For a robot's elbow we need the fixed pivot on the side away from the gear. Cables run through its middle in a nylon liner, 43.6 mm outside, so leave a way of at least 44 mm.

Zero is the seat in the fork's cheek, on the elbow axis, outward positive. The cheek has a recess of 86.4 mm diameter, 6 mm deep. Inside it is a bore of 68 mm diameter, 11 mm long, and ten M4 threads on a 77 mm circle from 18°. The turning elbow carries a sealed 6810 bearing, 50 × 65 × 7 mm, from −12.5 to −19.5. Its inner ring is 54.9 mm across. This bearing is set against one on the gear side, free of play by shims, so the pivot has to push on its inner ring.

The liner flares at 45° to 55.2 mm at the outer face, and is screwed to that face with two M3 on a 62 mm circle, at 72° and 252°. Expect 500 N radially. 150 a year, dry.

Everything lies on one axis, so this is a lathe part, in 6061-T6, with its holes drilled afterwards on the mill.

The bore is 44 mm, which clears the liner by 0.2 mm all round and leaves 3 mm of wall under the bearing. That is plenty for 500 N on so short a ring. Its mouth has a 6 mm chamfer, so cables leave without a sharp edge, and the liner can follow the slope.

Next to the journal is a shoulder of 54 mm diameter. It pushes on the inner ring, 54.9 mm across, and stays clear of the seal and the outer ring, which turn. At −12.5 it would leave no room for the shims, and where the parts come out tight the ten screws would overload the bearing. So the shoulder stands 0.3 mm further back, at −12.2, and shim rings of 50 × 54 mm fill the gap that is measured at assembly. Behind it the part steps up to 67.9 mm, a loose fit in the cheek, so that the journal settles in the bearing before the screws are tightened. The journal itself is 49.98 mm and slides in by hand, with retaining compound.

The flange, 86 × 6 mm, fills the recess and ends flush with the cheek.

The part in FreeCAD (millimetres):

```python
"""J3 support."""

import math
import FreeCAD as App
import Part
from FreeCAD import Vector

SEAM = 1.5  # gap between links that turn on each other; both its faces are machined
FORK_IN = 61
ARM_SEAM_Y = 78
J3_SEAT_Y = 72
PLAY = 0.02
BEARINGS = {"6824": (120, 150, 16), "6815": (75, 95, 10), "6814": (70, 90, 10), "6810": (50, 65, 7), "6807": (35, 47, 7), "688": (8, 16, 5)}  # all sealed, 2RS
CHEEK_PLAY = 0.1
SHIM_ROOM = 0.3  # between shoulder and inner ring, for the shims that take the play out of J3's two bearings
J3_IDLER = dict(pilot_d=68, flange_d=86, bolts=(77, 10, 4, 18))
GUIDES = {
    "J2": dict(throat=109, bell=10, flange_d=148, screws=(138, (0, 90, 150))),
    "J3": dict(throat=37, bell=10, flange_d=66, screws=(62, (72, 252))),
    "J4": dict(throat=17.5, bell=18, flange_d=0, screws=(72, (54, 126))),
}
J3_SUPPORT_BORE = 44


def ring(d, count, start=0, at=(0, 0)):
    """The points of a bolt circle."""
    turns = [math.radians(start + 360 * k / count) for k in range(count)]
    return [(at[0] + d / 2 * math.cos(t), at[1] + d / 2 * math.sin(t)) for t in turns]


PITCH = {2.5: 0.45, 3: 0.5, 4: 0.7, 5: 0.8, 6: 1, 8: 1.25, 10: 1.5, 12: 1.75}
CLEAR = {2.5: 2.9, 3: 3.4, 4: 4.5, 5: 5.5, 6: 6.6, 8: 9, 10: 11}
LEAD_IN = 0.5


def drilled(level, at, d, depth):
    floor = level - depth - 0.5
    return [Part.makeCylinder(d / 2, level - floor, Vector(x, y, floor)) for x, y in at]


def tapped(level, at, thread, depth):
    solids = []
    core, floor = (thread - PITCH[thread]) / 2, level - depth
    end = floor - 2 * PITCH[thread]
    for x, y in at:
        hole = Part.makeCylinder(thread / 2, depth, Vector(x, y, floor))
        tip = Part.makeCylinder(core, floor - end, Vector(x, y, end))
        solids.append(hole.fuse(tip))
    return solids


def guide_screws(joint):
    d, angles = GUIDES[joint]["screws"]
    return [ring(d, 1, angle)[0] for angle in angles]


def circle_of(bolts):
    return ring(bolts[0], bolts[1], bolts[3])


ELBOW_W = FORK_IN - SEAM


def turned(outside, inside):
    """Revolves a section. outside, inside: lists of (diameter, level), rising along Z."""
    points = [Vector(d / 2, 0, z) for d, z in outside + inside[::-1]]
    face = Part.Face(Part.makePolygon(points + points[:1]))
    return face.revolve(Vector(0, 0, 0), Vector(0, 0, 1), 360)


def stepped(*steps, way=1, ends=(LEAD_IN, LEAD_IN), edge=LEAD_IN):
    """A turned side from steps of (diameter, from, to), with each outer corner chamfered. way: 1 outside, -1 inside."""
    points = []
    for k, (d, start, end) in enumerate(steps):
        first = ends[0] if k == 0 else edge * (way * (d - steps[k - 1][0]) > 2 * edge)
        last = ends[1] if k == len(steps) - 1 else edge * (way * (d - steps[k + 1][0]) > 2 * edge)
        points += [(d - 2 * way * first, start), (d, start + first)] if first else [(d, start)]
        points += [(d, end - last), (d - 2 * way * last, end)] if last else [(d, end)]
    return points


def bored(*steps, ends=(LEAD_IN, LEAD_IN)):
    return stepped(*steps, way=-1, ends=ends)


def journal(name):
    """The diameter that slips into a bearing's inner ring, which no anvil reaches once the bearing is in its seat."""
    return BEARINGS[name][0] - PLAY


def ring_shoulder(name):
    """The diameter of a shaft's shoulder that touches a bearing's inner ring only."""
    inner, outer, _ = BEARINGS[name]
    return round(inner + 0.28 * (outer - inner))


def flange_holes(bolts, thick):
    return drilled(thick, circle_of(bolts), CLEAR[bolts[2]], thick)


J3_REACH, J3_FLANGE_T = J3_SEAT_Y - ELBOW_W, ARM_SEAM_Y - J3_SEAT_Y
J3_SUPPORT = (
    stepped(
        (journal("6810"), -J3_REACH - BEARINGS["6810"][2], SHIM_ROOM - J3_REACH),
        (ring_shoulder("6810"), SHIM_ROOM - J3_REACH, -10),
        (J3_IDLER["pilot_d"] - CHEEK_PLAY, -10, 0),
        (J3_IDLER["flange_d"], 0, J3_FLANGE_T),
    ),
    bored((J3_SUPPORT_BORE, -J3_REACH - BEARINGS["6810"][2], J3_FLANGE_T), ends=(1.5, 6)),
)
J3_SUPPORT_CUTS = flange_holes(J3_IDLER["bolts"], J3_FLANGE_T) + tapped(J3_FLANGE_T, guide_screws("J3"), 3, 8)

piece = turned(*J3_SUPPORT)
for tool in J3_SUPPORT_CUTS:
    piece = piece.cut(tool)

result = piece
Part.show(result)
```
